- Holds a robot's tablet on a flat worktop, tilted 18° toward the user.
- Datum: the middle of the case's rim, 47 mm above the table; y runs up the slope.
- Tablet: 246 x 166 x 8, centred at y = -11, its face level with the rim. Its lead leaves to the right at y = -60.
- A bezel closes the top: 292 x 213 with 20 mm corners. Four 7 mm bosses on it, at 266 x 188, reach 2 below the rim and take 2.9 mm tapping screws from beneath.
- Fingers press the screen, 228 x 146, with up to 20 N. The case must not rock.
- Oily hands, coolant drips.
- 150 a year for four years.

Six hundred cases over four years justify a simple two-part mould, and ABS stands up to handling. The mould asks for thin, even walls and draft.

The case is a tray on a hollow wedge. The tray has 2.5 mm walls and a ledge 8 mm below the rim, so the tablet's face comes level with it. A low rib round the tablet keeps it in place with 0.4 mm to spare on each side. Below the tablet the floor is open, 216 x 136.

The wedge is 268 x 168 where it meets the tray, also centred at y = -11, and is cut off at 18° to lie on the table. It is larger than the screen on every side, so a press square to the glass lands inside its foot and cannot rock it. It can slide, though. At 18° a press of 20 N pushes it back with 6 N and adds 19 N to its weight, about 8 N with tablet and bezel. That needs a friction of 0.23, and oily ABS on metal may give only 0.1 to 0.2. A rubber mat may slip too once it is oily, so the foot stands against two dowels, which take the 6 N without friction. The worktop's designer is asked to press them, 6 x 16, into two of its reamed holes behind the case, 200 mm apart, so that they stand out by 8 mm, and to set the case 9 mm further back to meet them. The foot's rear edge is straight for 228 mm, so it bears on both.

Short posts in the corners meet the bezel's bosses and guide the screws. The right wall is slotted for the lead, and the front wall has one shallow slot.

Coolant that creeps under the bezel runs down to the tablet's lower edge, where an unbroken rib would dam it 1.3 mm deep. So the rib's front has two gaps 10 mm wide, at x = -60 and 60, and the floor a 5 mm drain hole in front of each, at y = -100. The holes lie in front of the wedge, and drip onto the worktop.

CAD program (CadQuery, mm):

```python
"""Tablet case. A tray with a ledge on which the tablet lies, on a hollow wedge."""

import cadquery as cq

DRAFT = 1  # on mouldings
TABLET_W = 292
TABLET_L = 213
TABLET_R = 20
TABLET_TILT = 18
TABLET_Z = 47
TABLET_JACK = -60
SCREEN_Y = -11
WEDGE, WEDGE_Y, WEDGE_DRAFT, TABLET_SLOT, TABLET_SLOT_X = (268, 168), -11, 0.6, (17, 4), 90
SLATE, TABLET_SCREWS, TABLET_WALL, TABLET_BOSS, TABLET_SPLIT = (246, 166, 8), (266, 188), 2.5, 7, -2
DRAINS, DRAIN_D, RIB_GAP = ((-60, -100), (60, -100)), 5, 10  # for coolant: holes in the floor, and the gap in the rib behind each


def rounded(w, l, r):
    """A rectangle with round corners."""
    return cq.Sketch().rect(w, l).vertices().fillet(r)


def tablet_frame():
    """On the case's rim."""
    return cq.Location((0, 0, TABLET_Z), (1, 0, 0), TABLET_TILT)


def table_plane():
    """The table's top, seen from the case's rim."""
    return cq.Plane(tablet_frame().inverse)


TABLET_UNDER = -SLATE[2] - TABLET_WALL


def tablet_wedge(wall=0.0):
    """The foot under the tray; with a wall, the room in it."""
    return (
        cq.Workplane("XY", origin=(0, WEDGE_Y, TABLET_UNDER))
        .placeSketch(rounded(WEDGE[0] - 2 * wall, WEDGE[1] - 2 * wall, TABLET_R - wall))
        .extrude(-2 * TABLET_Z, taper=-WEDGE_DRAFT if wall else WEDGE_DRAFT)
    )


ledge = -SLATE[2]
above_table = cq.Workplane(table_plane()).box(2 * TABLET_W, 2 * TABLET_L, 2 * TABLET_L, centered=(True, True, False))
recess = (
    cq.Workplane("XY")
    .placeSketch(rounded(TABLET_W - 2 * TABLET_WALL, TABLET_L - 2 * TABLET_WALL, TABLET_R - TABLET_WALL))
    .extrude(ledge, taper=DRAFT)
)
on_ledge = cq.Workplane("XY", origin=(0, 0, ledge))
at_screen = cq.Workplane("XY", origin=(0, SCREEN_Y, ledge))
rib = (
    at_screen.placeSketch(rounded(SLATE[0] + 4.8, SLATE[1] + 4.8, 10))
    .extrude(1.4)
    .cut(at_screen.placeSketch(rounded(SLATE[0] + 0.8, SLATE[1] + 0.8, 8)).extrude(1.4))
    .cut(on_ledge.pushPoints(DRAINS).rect(RIB_GAP, 2 * RIB_GAP).extrude(1.4))
)
window = at_screen.placeSketch(rounded(SLATE[0] - 30, SLATE[1] - 30, 8)).extrude(-TABLET_WALL)
drains = on_ledge.pushPoints(DRAINS).circle(DRAIN_D / 2).extrude(-TABLET_WALL)
bosses = (
    cq.Workplane("XY", origin=(0, 0, TABLET_SPLIT))
    .rarray(*TABLET_SCREWS, 2, 2)
    .circle(TABLET_BOSS / 2)
    .extrude(ledge - TABLET_SPLIT, taper=-DRAFT)
)
screw_holes = cq.Workplane("XY").rarray(*TABLET_SCREWS, 2, 2).circle(3.5 / 2).extrude(TABLET_UNDER)
jack = (
    cq.Workplane("XY", origin=(TABLET_W / 2, TABLET_JACK, 0))
    .rect(4 * TABLET_WALL, SLATE[2])
    .extrude(ledge + 1, taper=DRAFT)
)
slot = (
    cq.Workplane("XY", origin=(TABLET_SLOT_X, -TABLET_L / 2, 0))
    .rect(TABLET_SLOT[0], 4 * TABLET_WALL)
    .extrude(-TABLET_SLOT[1], taper=DRAFT)
)

result = (
    cq.Workplane("XY")
    .placeSketch(rounded(TABLET_W, TABLET_L, TABLET_R))
    .extrude(TABLET_UNDER, taper=-DRAFT)
    .union(tablet_wedge())
    .cut(tablet_wedge(TABLET_WALL + 0.7))
    .intersect(above_table)
    .cut(recess)
    .union(rib)
    .cut(window)
    .cut(drains)
    .union(bosses)
    .cut(screw_holes)
    .cut(jack)
    .cut(slot)
)
```
